- Two motor leads leave a robot's wrist through a hollow joint that turns 120° either way. This part holds them inside the wrist, so that their movement never works on the motor's plugs.
- Seat: a round hole, as cast, 37 mm across and 5.5 mm long. A bearing begins at its outer end and must not be touched.
- From the hole's middle, the power lead, 4.2 mm across, passes at (5, 1) mm and the encoder lead, 3.6 mm across, at (-4, 1) mm. Both run parallel to the hole's axis.
- The leads already have plugs at their ends, wider than the leads, when this part is fitted. It goes in by hand from the outside.
- Load: light repeated pulling and twisting.
- 400 a year.

Rubber suits both jobs: it grips the leads without cutting them, and it holds itself in a rough cast hole. The shape is flat, so it is laser-cut from 5 mm sheet and needs no mould.

The disc is 38 mm across for a 37 mm hole. That 1 mm of squeeze keeps it in place without screws or glue and takes up the casting's unevenness. At 5 mm thick it fits the 5.5 mm seat and stays off the bearing.

The two lead holes are a tenth smaller than their leads, 3.8 and 3.2 mm, so the disc's squeeze closes on them. From each hole a 0.5 mm slit runs outward to the rim. The disc is opened there and slipped over the leads, as the plugs wouldn't pass the holes. Once it is pressed into the wrist, the slits are held shut.

CAD program (CadQuery, mm):

```python
"""Lead grip."""

import cadquery as cq

SMALL_PLUG_BODY = (9, 9)  # along and across the motor
ENCODER_PLUG_BODY = (12, 7)
MOTOR50_PLUG_AT = 50
MOTOR50_LEAD = 4.2
PLUG_GAP = 1
SIGNAL_D = 3.6
J6_MOTOR_Z = -49
LEAD_GRIP_T = 5
LEAD_GRIP_D = 38


def plug_places():
    plugs = (SMALL_PLUG_BODY, ENCODER_PLUG_BODY)  # power and brake, encoder
    return [side * (body[1] + PLUG_GAP) / 2 for side, body in zip((1, -1), plugs)]


grip = cq.Workplane("XY").circle(LEAD_GRIP_D / 2).extrude(LEAD_GRIP_T)
for y, d in zip(plug_places(), (MOTOR50_LEAD, SIGNAL_D)):
    z = J6_MOTOR_Z + MOTOR50_PLUG_AT
    slit_x = y + (LEAD_GRIP_D / 2 if y > 0 else -LEAD_GRIP_D / 2)
    hole = cq.Workplane("XY").center(y, z).circle(0.9 * d / 2).extrude(LEAD_GRIP_T)
    slit = cq.Workplane("XY").center(slit_x, z).rect(LEAD_GRIP_D, 0.5).extrude(LEAD_GRIP_T)
    grip = grip.cut(hole).cut(slit)

result = grip
```
